This plate is the fixed half of a hardness tester's x slide; a saddle moves over it by ±12.5 mm.

Datum: middle of its underside; x toward the micrometer, z up.
- Below: a lifting screw's end, 32 mm across, and a spigot's M10 stem, 10 long.
- Two crossed-roller guides along x, 12 x 6 x 90 mm, seated at z 4.5, their inner sides at y ±31. M3 threads at x ±7.5 and ±37.5, y ±33.5.
- The saddle's underside is at z 10.5, but outside the guides, from y ±43 to ±50, it comes down to z 5. Two 4 mm pins hang from the saddle to z 5: a stop pin at (0, -16), a spring pin at (-20, 16).
- A 4 mm spring, 60 long in mid-travel, pushes the spring pin toward -x with up to 9 N, under a 3 mm wide saddle rib at z 8.9.
- The micrometer's 6.5 mm spindle presses at (50, 0, 5).
- Keys reach M2 screws from below at (±7.5 and ±22.5, 40.5) and (-40.5, ±7.5 and ±22.5).
- Carries 60 N; 400 a year.

The guides decide how straight the slide runs, so the plate is built round their seats. It is 100 mm square and 4.5 thick, with a tongue 62 mm wide on top. Both guides lie against the tongue's flanks, which are milled from one zero and so are parallel. The tongue is 5.5 mm high and leaves 0.5 under the saddle.

Two slots run in the tongue. One is 29 mm long, so its ends stop the 4 mm pin at ±12.5. The other, 4.4 mm wide, takes the spring through an M5 thread in the tongue's end, which a screwed plug then closes.

The guides' screws are countersunk, so the underside stays flat. They are 34 mm or more from the middle, well outside the lifting screw's end. Eight 4.2 mm holes let a key through to lock the preloaded guides.

C45 expands like the guides' steel. Aluminium would grow 90 x 0.0000115 x 10 = 0.01 mm more over their length in 10 K. The plate is tumbled and blackened.

The model, in build123d:

```python
"""Stage base."""

from build123d import *

LEFT = (-1, 0, 0)
UP = (0, 0, 1)
SIDES = (-1, 1)
ORIGIN = (0, 0, 0)
STAGE = 100
STAGE_Z = 295
STAGE_TRAVEL = 12.5
X_FLOOR, Y_FLOOR = 4.5, 18.5  # the guides' seats above the stage's underside
TONGUE = 31
RAIL_SET_W = 12
RAIL_H = 6
RAIL_HOLE = 2.5
SKIRT = TONGUE + RAIL_SET_W
RAIL_HOLES = [15 * (k - 2.5) for k in range(6)]  # as the guides are sold; four of them take screws
RAIL_SCREWS, RAIL_ACCESS = [RAIL_HOLES[k] for k in (0, 2, 3, 5)], 4.2  # a lower rail's; the holes through which a gib rail is locked under preload
GIB_SIDES = (1, -1)
SPRING_LANE, SPRING_PIN, STAGE_PIN, LANE_PLUG, LANE_THREAD = 16, -20, 4, (5, 8), 12  # the spring goes in through the tongue's end, behind a screwed plug
SPRING_SEAT = STAGE / 2 - LANE_PLUG[1]
LANE = (78, 4.4)
LANE_X = 2
STOP_SLOT = 4.4
STAGE_SPRING = (4, 0.5, SPRING_SEAT - SPRING_PIN - STAGE_PIN / 2)  # outside, wire, fitted length
METRIC = {2: (0.4, 2.4, 3.8, 1.5), 2.5: (0.45, 2.9, 4.5, 2), 3: (0.5, 3.4, 5.5, 2.5), 4: (0.7, 4.5, 7, 3), 5: (0.8, 5.5, 8.5, 4), 6: (1, 6.6, 10, 5), 8: (1.25, 9, 13, 6), 10: (1.5, 11, 16, 8)}
LOW = (Align.CENTER, Align.CENTER, Align.MIN)


def at(point, way=UP, x=None):
    """The place at a point, with its z axis along way."""
    return Plane(point, x_dir=x, z_dir=way).location


def level(points, z):
    return [(p[0], p[1], z) for p in points]


def slot(length, width, depth, place):
    """A round-ended slot along a place's x axis, cut along its z axis."""
    with BuildSketch() as sketch:
        SlotOverall(length, width)
    extrude(place * sketch.sketch, depth, mode=Mode.SUBTRACT)


def boss(d, length, points=(ORIGIN,), way=UP, mode=Mode.ADD):
    with Locations(*[at(p, way) for p in points]):
        Cylinder(d / 2, length, align=LOW, mode=mode)


def drill(d, depth, points=(ORIGIN,), way=UP):
    boss(d, depth, points, way, Mode.SUBTRACT)


def clear(d, depth, points, way, sink=0.0):
    """Clearance holes for a screw, counterbored so deep for its cap head."""
    drill(METRIC[d][1], depth, points, way)
    if sink:
        drill(METRIC[d][2] + 0.5, sink, points, way)


def countersink(d, depth, points, way):
    clear(d, depth, points, way)
    with Locations(*[at(p, way) for p in points]):
        Cone(1.12 * d, 0, 1.12 * d, align=LOW, mode=Mode.SUBTRACT)


X_SLIDE, Y_SLIDE = Pos(0, 0, STAGE_Z + X_FLOOR), Pos(0, 0, STAGE_Z + Y_FLOOR) * Rot(0, 0, -90)  # x toward the micrometer


def on(place, *point):
    """A point of a module's frame, in the frame that the module stands in."""
    return tuple((place * Pos(*point)).position)


LOWER_RAIL_SCREWS = [(x, s * (TONGUE + RAIL_HOLE)) for s in SIDES for x in RAIL_SCREWS]
UPPER_RAIL_SCREWS = [(x, s * (SKIRT - RAIL_HOLE)) for s in SIDES for x in RAIL_HOLES[1:5]]
X_ACCESS, Y_ACCESS = ([on(slide, x, y, 0) for x, y in UPPER_RAIL_SCREWS if side * y > 0] for slide, side in zip((X_SLIDE, Y_SLIDE), GIB_SIDES))
LANE_MOUTH = (STAGE / 2, SPRING_LANE, STAGE_SPRING[0] / 2)


def slide_tongue(slide):
    """The lower half of a slide: the tongue with the spring's lane and the stop slot."""
    with Locations(slide):
        Box(STAGE, 2 * TONGUE, RAIL_H - 0.5, align=LOW)
    slot(*LANE, RAIL_H, slide * Pos(LANE_X, SPRING_LANE, 0))
    slot(2 * STAGE_TRAVEL + STAGE_PIN, STOP_SLOT, RAIL_H, slide * Pos(0, -SPRING_LANE, 0))
    drill(LANE_PLUG[0], LANE_THREAD, [on(slide, *LANE_MOUTH)], on(Rot(0, 0, slide.orientation.Z), *LEFT))


with BuildPart() as part:
    Box(STAGE, STAGE, X_FLOOR, align=LOW)
    slide_tongue(Pos(0, 0, X_FLOOR))
    countersink(3, X_FLOOR, level(LOWER_RAIL_SCREWS, 0), UP)
    drill(10, X_FLOOR + RAIL_H)
    drill(RAIL_ACCESS, X_FLOOR + RAIL_H, level(X_ACCESS + Y_ACCESS, 0))

result = part.part
```
